Housing that carries the drive wheel of a driverless stacker beside the wheel, and encloses its bevel gears in oil.

- Datum: where the wheel axis (y) crosses the vertical steering axis (z).
- Wheel shaft: two taper bearings 35 x 72 x 18.25, cup backs at y = 36.25 and 52; seal 50 x 72 x 8 at y = 7 to 15, inside the wheel's 190 mm hollow.
- Crown wheel and nut: 145 diameter, y = 71 to 120.
- Bevel pinion: vertical at y = 102, in 47 mm cups that must slide for shimming, the lower on a 1 mm shim at z = 82; the upper stands 4 mm out of the top face and centres the gear case.
- Gear case on top at z = 133: four M10 at x = ±36, y = 76 and 126; 8 mm dowel at x = 40, y = 102; oil passes at x = -40.
- Cover at y = 140: 160 spigot, six M6 on 174.
- Wheel: 250 x 80, centred on the datum; its shaft's flange ends at y = 2.
- Wheel load 6 kN, torque 330 N m at the motor's peak and 437 N m under the brake.
- Room: 200 mm round the steering axis, clear of the castors' swing, down to z = -100.
- 60 a year.

A pot for the crown wheel, a slim boss that reaches into the wheel and a neck up to the gear case have to be one stiff, oil-tight piece. Sand-cast ductile iron gives that without welds near the bearing seats. Everything draws along the wheel axis with 1.5° of draft.

The pot is cast 188 outside and 156 inside at its mouth, which leaves 14 mm round the 160 spigot for the M6 threads. The boss is 100, well inside the wheel's hollow. A ring of metal bored to 62 stays between the two cups as their common shoulder.

The cover's face is the datum. Both wheel bearing seats are turned in one chucking, and the pinion's bore is milled from them, so the gear axes meet. That bore is 47.02, so the cups slide.

The wheel pushes up outside the joint. About the neck's inner edge at y = 56 that is 336 N m, or some 2.2 kN on each outer M10. The brake adds more: 437 N m at the wheel is 3.5 kN along the floor, 258 mm below the joint. About the neck's side that is 900 N m, or some 5 kN on each M10 of the far side. The worst screw takes some 7 kN, against a preload of about 25 kN in class 8.8.

CAD program (build123d, mm):

```python
"""Gear leg.

Built about the brief's datum, but along the wheel axis: z here is the brief's y, y is its z (up), and x is its -x.
LAY_SEAT_Z and LEG_FACE_Z are heights over the floor, which lies AXLE_Z below the datum.
"""

import math
from build123d import *

UP = (0, 0, 1)
DOWN = (0, 0, -1)
FORE = (1, 0, 0)
NEAR = (0, -1, 0)
SIDES = (-1, 1)
PITCH = {3: 0.5, 4: 0.7, 5: 0.8, 6: 1, 8: 1.25, 10: 1.5, 12: 1.75, 14: 2}  # ISO 261, coarse


def polar(r, degrees, centre=(0, 0)):
    return centre[0] + r * math.cos(math.radians(degrees)), centre[1] + r * math.sin(math.radians(degrees))


def circle_of(count, diameter, start=0):
    return [polar(diameter / 2, start + 360 * k / count) for k in range(count)]


def grid(u, v, du, dv):
    return [(u + a * du / 2, v + b * dv / 2) for a in SIDES for b in SIDES]


WHEEL_D = 250
AXLE_Z = WHEEL_D / 2
SPUR_M = 2
MOTOR_TEETH = 18
SPUR_TEETH = 84
SHIM_T = 1  # as drawn; each shim is picked at assembly
LAY_Y = SPUR_M * (MOTOR_TEETH + SPUR_TEETH) / 2  # the bevel pinion's shaft
TAPER_30207, TAPER_30204 = (35, 72, 18.25, 17, 15), (20, 47, 15.25, 14, 12)  # ISO 355: bore, outside, width, cone, cup
SHOULDER_Y, SHOULDER_END, BOSS_Y, POT_Y, POT_FLOOR, POT_FACE = 36.25, 52, 6, 56, 68, 140  # along the wheel shaft
POT_D, POT_BORE, POT_MOUTH, BOSS_D, NECK_W, CAST_DRAFT = 188, 156, 160, 100, 108, 1.5
COVER_BOLTS = circle_of(6, 174)
OIL_WAY_D = 9
LAY_SEAT_Z = 207
LEG_FACE_Z = 258
LAY_BORE = TAPER_30204[1] + 0.02  # the pinion's cups slide in it, each against a shim
LEG_BOLTS, LEG_DOWEL, LEG_DOWEL_D, LEG_DOWEL_IN = grid(0, LAY_Y - 1, 72, 50), (40, LAY_Y), 8, 11
OIL_WAY = (-LEG_DOWEL[0], LAY_Y)
CUP_GRIP = 0.04
PIN_GRIP = 0.02
MOUTH_LEAD_IN = 1


def at(point, way=UP, turn=0):
    """A place whose z points along way; its y is up if it lies on its side."""
    across = Vector(FORE) if abs(way[2]) > 0.9 else Vector(UP).cross(Vector(way))
    return Plane(point, x_dir=across, z_dir=way).location * Rot(0, 0, turn)


def plan(z):
    return Plane.XY.offset(z)


def outline(plane, *corners):
    """A sketch through corners (u, v); a third number rounds the corner, or chamfers it if negative."""
    if sum(a[0] * b[1] - b[0] * a[1] for a, b in zip(corners, corners[1:] + corners[:1])) < 0:
        corners = corners[::-1]
    runs = []
    for before, corner, after in zip(corners[-1:] + corners[:-1], corners, corners[1:] + corners[:1]):
        p, r = Vector(corner[:2]), corner[2] if len(corner) > 2 else 0
        a, b = (Vector(before[:2]) - p).normalized(), (Vector(after[:2]) - p).normalized()
        half = math.radians(a.get_angle(b)) / 2
        if r > 0:
            runs.append((p + a * r / math.tan(half), p + (a + b).normalized() * (r / math.sin(half) - r), p + b * r / math.tan(half)))
        else:
            runs.append((p - a * r, p - b * r) if r else (p,))
    with BuildSketch(plane) as sketch:
        with BuildLine():
            for run, following in zip(runs, runs[1:] + runs[:1]):
                if len(run) > 1:
                    ThreePointArc(*run) if len(run) == 3 else Line(*run)
                if (run[-1] - following[0]).length > 1e-6:
                    Line(run[-1], following[0])
        make_face()
    return sketch.sketch


def half_section(*corners):
    """The sketch (radius, z) of a turned piece."""
    return outline(Plane.XZ, *corners)


def on_z(z, points):
    return [(u, v, z) for u, v in points]


def on_y(y, points):
    return [(u, y, v) for u, v in points]


def boss(d, points, way, length, mode=Mode.ADD):
    with Locations(*[at(p, way) for p in points]):
        Cylinder(d / 2, length, align=(Align.CENTER, Align.CENTER, Align.MIN), mode=mode)


def drill(d, points, way, depth):
    boss(d, points, way, depth, Mode.SUBTRACT)


def tap(d, points, way, depth):
    """Blind threads, with the core drilled three pitches deeper."""
    drill(d, points, way, depth)
    drill(round(d - PITCH[d] + 0.01, 1), points, way, depth + 3 * PITCH[d])


def block(x0, x1, y0, y1, z0, z1, mode=Mode.ADD):
    with Locations((x0, y0, z0)):
        Box(x1 - x0, y1 - y0, z1 - z0, align=Align.MIN, mode=mode)


def gear_leg_core(stock=0, prints=0):
    """The section of the sand inside the pot and the boss."""
    draft = math.tan(math.radians(CAST_DRAFT))
    low, high = BOSS_Y - stock - prints, POT_FACE + stock + prints
    radius = lambda z: POT_BORE / 2 - (POT_FACE - z) * draft
    return half_section((0, low), (28 - (POT_FLOOR - low) * draft, low), (28, POT_FLOOR), (radius(POT_FLOOR), POT_FLOOR, 4), (radius(high), high), (0, high))


def gear_leg_casting(stock=0):
    """The pot for the crown wheel, its boss and its neck, drawn out of the sand along the wheel shaft; stock lies on the faces that are machined."""
    draft = math.tan(math.radians(CAST_DRAFT))
    neck = LEG_FACE_Z - AXLE_Z + 5
    with BuildPart() as casting:
        with BuildSketch(plan(POT_FACE + stock)) as sketch:
            Circle(POT_D / 2 + stock * draft)
            Rectangle(NECK_W + 2 * stock * draft, neck, align=(Align.CENTER, Align.MIN))
            fillet(sketch.vertices().filter_by(lambda v: 0 < v.Y < neck - 1), 12)
        extrude(amount=POT_Y - POT_FACE - stock, taper=CAST_DRAFT)
        revolve(half_section((0, BOSS_Y - stock), (BOSS_D / 2 - (POT_Y - BOSS_Y + stock) * draft, BOSS_Y - stock), (BOSS_D / 2, POT_Y, 6), (BOSS_D / 2 + 10, POT_Y), (0, POT_Y + 1)), Axis.Z)
        revolve(gear_leg_core(stock), Axis.Z, mode=Mode.SUBTRACT)
    return casting.part


top, seat = LEG_FACE_Z - AXLE_Z, TAPER_30207[1] - CUP_GRIP
with BuildPart() as leg:
    add(gear_leg_casting())
    block(-POT_D, POT_D, top, POT_D, 0, POT_FACE, Mode.SUBTRACT)
    revolve(half_section((0, POT_FACE - 10), (POT_MOUTH / 2, POT_FACE - 10), (POT_MOUTH / 2, POT_FACE - MOUTH_LEAD_IN), (POT_MOUTH / 2 + MOUTH_LEAD_IN, POT_FACE), (0, POT_FACE)), Axis.Z, mode=Mode.SUBTRACT)
    drill(62, [(0, 0, 0)], UP, POT_FLOOR)
    drill(seat, [(0, 0, 0)], UP, SHOULDER_Y)
    drill(seat, [(0, 0, SHOULDER_END)], UP, POT_FLOOR)
    drill(LAY_BORE, [(0, top, LAY_Y)], NEAR, LEG_FACE_Z - LAY_SEAT_Z + SHIM_T)
    drill(40, [(0, top, LAY_Y)], NEAR, top - 70)
    drill(OIL_WAY_D, [(-OIL_WAY[0], top, OIL_WAY[1])], NEAR, top - 55)
    tap(6, on_z(POT_FACE, COVER_BOLTS), DOWN, 14)
    tap(10, on_y(top, LEG_BOLTS), NEAR, 18)
    drill(LEG_DOWEL_D - PIN_GRIP, [(-LEG_DOWEL[0], top, LEG_DOWEL[1])], NEAR, LEG_DOWEL_IN + 1)
    drill(LEG_DOWEL_D - 0.2, [(-LEG_DOWEL[0], top, LEG_DOWEL[1])], NEAR, LEG_DOWEL_IN + 4)

result = leg.part
```
